A gear motor's shaft is too short to reach the track sprocket it drives, and this part carries the sprocket on it. Take the shaft's end as datum, outward positive. The shaft is 5 mm in diameter with a flat 2 mm from its axis over its last 13 mm; the motor's fixed boss ends at -13.5. Two toothed discs, each 1.9 mm thick, lie at 0 to 1.9 and 17.9 to 19.8, and their teeth must line up. An end cover lies flush on the outer disc at 19.8. It is centred by a spigot 6.92 mm in diameter and 2 mm long, and held by an M4 screw that reaches 10.5 mm inward from that face. Stall torque is 0.35 N m, with 14 N of side load midway between the discs. It runs dry, indoors; 1,000 a year.

The job is a round extension with true bores, so it is turned from 6061 bar, with the flat and the cross thread milled in one set-up.

The 5 mm H8 bore is 12.2 mm deep with a flat floor. The shaft seats on that floor, which places the discs without measuring and keeps the part 1.3 mm off the motor's boss.

An M3 set screw bears on the shaft's flat. Tightened to 0.5 N m it presses with about 0.5 / (0.2 × 0.003) = 830 N. Its 2 mm tip holds at up to 1 mm off the axis, where the stall torque asks for 350 N.

The outside is 11.5 mm round with one flat, 10.5 mm across and 21 mm long. It passes under both discs, drives them and admits each in one position only.

The outer end has a 7 mm seat, 2.5 mm deep, for the spigot, then 10 mm of M4 thread. The screw engages 8 mm of it.

CAD program (FreeCAD, mm):

```python
"""Coupling. The motor shaft enters at z = 0; the set screw and the flat for the discs stand on +x."""

import FreeCAD as App
import Part
from FreeCAD import Vector

SHEET = 1.9  # the stock gauge for 2 mm
M3, M4 = 3, 4
M4_CORE = 3.3
SPROCKET_GAP = 16
PILOT_D = 7
PILOT_DEPTH = 2.5
COUPLING_D, COUPLING_L = 11.5, 32
KEY_FLAT = 4.75
KEY_FLAT_L = 21
COUPLING_THREAD_L, SET_SCREW_AT = 12.5, 5
LEAD_IN, SEAT_LEAD_IN = 0.4, 0.3
PLATE_OUT = 58
PLATE_IN = PLATE_OUT - SHEET
WHEEL_Y = 82
SPROCKET_FACE = SPROCKET_GAP / 2 + SHEET
COUPLING_START = SPROCKET_FACE - COUPLING_L
SHAFT_D = 5
SHAFT_L = 16
COUPLING_BORE_L = PLATE_IN + SHAFT_L - WHEEL_Y - COUPLING_START

coupling = Part.makeCylinder(COUPLING_D / 2, COUPLING_L)
coupling = coupling.makeChamfer(LEAD_IN, [e for e in coupling.Edges if isinstance(e.Curve, Part.Circle)])

bore, core, thread, seat = SHAFT_D / 2, M4_CORE / 2, COUPLING_L - COUPLING_THREAD_L, COUPLING_L - PILOT_DEPTH
profile = [(0, 0), (bore + LEAD_IN, 0), (bore, LEAD_IN), (bore, COUPLING_BORE_L), (core, COUPLING_BORE_L), (core, thread),
           (M4 / 2, thread), (M4 / 2, seat), (PILOT_D / 2, seat), (PILOT_D / 2, COUPLING_L - SEAT_LEAD_IN),
           (PILOT_D / 2 + SEAT_LEAD_IN, COUPLING_L), (0, COUPLING_L), (0, 0)]
wire = Part.makePolygon([Vector(x, 0, z) for x, z in profile])
coupling = coupling.cut(Part.Face(wire).revolve(Vector(0, 0, 0), Vector(0, 0, 1), 360))

flat = Part.makeBox(COUPLING_D, COUPLING_D, KEY_FLAT_L, Vector(KEY_FLAT, -COUPLING_D / 2, COUPLING_L - KEY_FLAT_L))
coupling = coupling.cut(flat)

set_screw = Part.makeCylinder(M3 / 2, COUPLING_D, Vector(0, 0, SET_SCREW_AT), Vector(1, 0, 0))
coupling = coupling.cut(set_screw)

result = coupling.removeSplitter()
Part.show(result)
```
